- Turns air pressure into push and pull in a 16 mm honed bore.
- Datum: the front face, which bears on a flat brass hub 8.9 mm in diameter.
- A steel rod spigot, 5.98 mm, comes through from the front. Its end can be spread to hold the piston, but may stand no more than 1 mm behind it. Anaerobic compound, put on the spigot before the piston, fills the play in the bore and lets no air along it.
- Double-acting nitrile seal: 10.8 bore, 16.6 outside, 2 wide, stretched on from one end.
- Air 0.7 MPa from either side, up to 141 N; proof 1.2 MPa, 241 N. At the outward stop the moving table pulls the spigot's end forward against the piston with about 270 N.
- Side load: none beyond the rod's own weight.
- Make 6,000 a year.

Brass C360 turns cleanly and gives under the rivet without cracking the joint. Rim, groove and bore come from one chucking, so the seal is squeezed evenly.

The piston is 15.9 mm across, 0.05 mm clear of the bore all round, and 5.5 long. The groove floor is 11 mm, which leaves 2.5 mm of height for a seal 2.9 mm high: 14% squeeze. At 2.65 wide it gives the rubber room to spread. A land of 1.4 mm remains on each side.

The 6 mm bore is countersunk at the rear to 7.6 mm. The rod's end is spread into it, so most of the rivet head lies inside the piston's length. At 270 N it bears with 270 / 17 = 16 MPa. Both end rims are chamfered by 0.3 mm.

CAD program (CadQuery, mm):

```python
"""Piston. z = 0 is its rear face, with the countersink for the rod's riveted end."""

import cadquery as cq

EDGE = 0.3  # broken edges and the mouths of holes
BORE_D = 16
SPIGOT_SIZE = 6
RIVET_D = 7.6
PISTON_D, PISTON_L, PISTON_GROOVE_D, PISTON_GROOVE_W = 15.9, 5.5, 11, 2.65


def ring_cut(part, inner_d, outer_d, z, width):
    """A groove round the z axis, from z upward."""
    groove = cq.Workplane("XY", origin=(0, 0, z)).circle(outer_d / 2).circle(inner_d / 2).extrude(width)
    return part.cut(groove)


piston = cq.Workplane("XY").circle(PISTON_D / 2).extrude(PISTON_L).edges("%CIRCLE").chamfer(EDGE)
piston = ring_cut(piston, PISTON_GROOVE_D, BORE_D, (PISTON_L - PISTON_GROOVE_W) / 2, PISTON_GROOVE_W)
piston = piston.faces("<Z").workplane().cskHole(SPIGOT_SIZE, RIVET_D, 90)
piston = piston.faces(">Z").edges(cq.selectors.RadiusNthSelector(0)).chamfer(EDGE)

result = piston
```
